This piece fixes a hot-cell manipulator in a steel wall and carries the two bearings in which its tube turns. Measured from the wall's outer face into the cell, the wall ends at 119 mm; its port takes a 130 mm sleeve, and four M8 threads lie on a 152 mm circle at 45° to the vertical. Both bearings are 95 × 120 × 13, one from −8 to 5 and the other from 94 to 107, with a rotating spacer 101.6 across between them.

A ring 119.9 across closes the inner end, held by three radial M3 countersunk screws at 113.5, one at the top and the others 120° apart. A lock block is fixed to the operator's side by two M5 screws, 11 to each side and 70.5 below the axis. Expect about 400 N of weight and 130 N m of overturning, and gamma radiation through every gap. We need 60 a year.

The sleeve has to hold two bearings in line and also replace the steel that the port removed. I turn it from thick 304 stainless tube, which resists corrosion and shields like the wall.

The overturning moment puts about 130 / 0.102 = 1,270 N on each bearing. Each sits in a 120 mm seat against a 3 mm shoulder. The inner seat runs on to the end, so that it also takes the closing ring.

A plain bore would leave an open ring round the spacer. A rib 85 mm long therefore comes in to 102.6, which leaves 0.5 mm of running room; the spacer still passes through it. The rib ends 2 mm from each bearing. If it stopped 13 mm short of them, the ring between 102.6 and 114 across would have only 63 mm of the sleeve's steel where the wall had 119; now it has 85. The other 34 mm hold little but the bearings and the closing ring and stay weaker than the wall, so the radiation there must be measured before anyone works at the cell.

The flange is 172 across and 8 thick, with four 9 mm holes for the M8 bolts and two M5 threads for the lock block. At the inner end the wall is 5 mm, enough to sink the M3 heads so that the sleeve slides into the port. Flat heads level with the round at their middle would stand √(65² + 3.36²) − 65 = 0.09 mm proud at their edges and could catch in a close port. The three countersinks therefore go 0.2 mm deeper, which puts the edges 65 − √(64.8² + 3.36²) = 0.11 mm below the round.

The part in OpenSCAD (millimetres):

```openscad
// Wall sleeve. Between the bearings a rib shields the room round the tube.
// z runs along the axis into the cell, with the wall's outer face at z = 489; y is up.

$fn = 96;
eps = 0.01;

CLEARANCE = [[3, 3.4], [4, 4.5], [5, 5.5], [6, 6.6], [8, 9]];
SUNK_HEAD = 2.24;  // times the thread
LEAD = 0.3;  // lead-in chamfer
SEAT_GRIP = 0.012;  // how far under the bearing's size its seat is drawn; N7 at 120 allows 0.010 to 0.045
WALL_BEARING = [95, 120, 13];
LOCK_BLOCK_R = 62;
LOCK_BLOCK_H = 17;
LOCK_BLOCK_SCREWS = 11;

// four holes for M8
FLANGE_X = 481;
FLANGE_T = 8;
FLANGE_D = 172;
FLANGE_PCD = 152;

SLEEVE_D = 130;
SLEEVE_END = 608;
SLEEVE_BORE = 114;
END_RING_L = 11;
FRONT_BEARING_X = SLEEVE_END - END_RING_L - 1 - WALL_BEARING[2];

// the sleeve's rib stands so far from that spacer, and from each bearing
WALL_SPACER_D = 101.6;
SLEEVE_RIB_GAP = 0.5;
SLEEVE_RIB_BACK = 2;

function toward(from, to, distance) =
    let (a = [from[0], from[1]], step = [to[0], to[1]] - a)
    a + step / norm(step) * distance;

// Half section of a turned piece through corners [radius, z], or [radius, z, chamfer].
function section(corners) =
    let (n = len(corners))
    [for (i = [0 : n - 1])
        let (before = corners[(i + n - 1) % n], corner = corners[i], after = corners[(i + 1) % n])
        each len(corner) > 2
            ? [toward(corner, before, corner[2]), toward(corner, after, corner[2])]
            : [corner]];

// What a hole takes away, from its mouth at z = 0 downward.
module plain_hole(d, depth, lead = 0) {
    translate([0, 0, -depth - eps])
        cylinder(d = d, h = depth + 2 * eps);
    if (lead > 0)
        translate([0, 0, -lead])
            cylinder(d1 = d, d2 = d + 2 * (lead + eps), h = lead + eps);
}

// above: how far its cone runs on over a round face.
module sunk_hole(d, depth, above = 0) {
    clearance = lookup(d, CLEARANCE);
    translate([0, 0, above])
        plain_hole(clearance, depth + above, (SUNK_HEAD * d - clearance) / 2 + above);
}

// On a round piece, looking outward.
module radial(radius, angle, z) {
    rotate([0, 0, angle])
        translate([radius, 0, z])
            rotate([0, 90, 0])
                children();
}

// A place on the flange's outer face, looking along -z.
module on_flange(x, y) {
    translate([x, y, FLANGE_X])
        rotate([180, 0, 0])
            children();
}

SIDES = [1, -1];

END_RING_ANGLES = [210, 330, 90];
END_RING_SCREWS_X = SLEEVE_END - END_RING_L / 2;
END_RING_SCREW_SUNK = 0.2;  // keeps the edges of the flat heads below the round
LOCK_BLOCK_Y = -LOCK_BLOCK_R - LOCK_BLOCK_H / 2;

seat = (WALL_BEARING[1] - SEAT_GRIP) / 2;
flange_end = FLANGE_X + FLANGE_T;
rear_seat = FLANGE_X + WALL_BEARING[2];
rib = WALL_SPACER_D / 2 + SLEEVE_RIB_GAP;
rib_from = rear_seat + SLEEVE_RIB_BACK;
rib_to = FRONT_BEARING_X - SLEEVE_RIB_BACK;

difference() {
    rotate_extrude($fn = 360)
        polygon(section([
            [seat, FLANGE_X, 0.5],
            [FLANGE_D / 2, FLANGE_X, 1],
            [FLANGE_D / 2, flange_end, 1],
            [SLEEVE_D / 2, flange_end],
            [SLEEVE_D / 2, SLEEVE_END, 1],
            [seat, SLEEVE_END, 0.5],
            [seat, FRONT_BEARING_X],
            [SLEEVE_BORE / 2, FRONT_BEARING_X],
            [SLEEVE_BORE / 2, rib_to],
            [rib, rib_to, 0.5],
            [rib, rib_from, 0.5],
            [SLEEVE_BORE / 2, rib_from],
            [SLEEVE_BORE / 2, rear_seat],
            [seat, rear_seat]
        ]));

    for (k = [0 : 3])
        on_flange(FLANGE_PCD / 2 * cos(45 + 90 * k), FLANGE_PCD / 2 * sin(45 + 90 * k))
            plain_hole(lookup(8, CLEARANCE), FLANGE_T);

    for (side = SIDES)
        on_flange(side * LOCK_BLOCK_SCREWS, LOCK_BLOCK_Y)
            plain_hole(5, FLANGE_T, LEAD);

    for (angle = END_RING_ANGLES)
        radial(SLEEVE_D / 2 - END_RING_SCREW_SUNK, angle, END_RING_SCREWS_X)
            sunk_hole(3, 6, END_RING_SCREW_SUNK + 0.5);
}
```
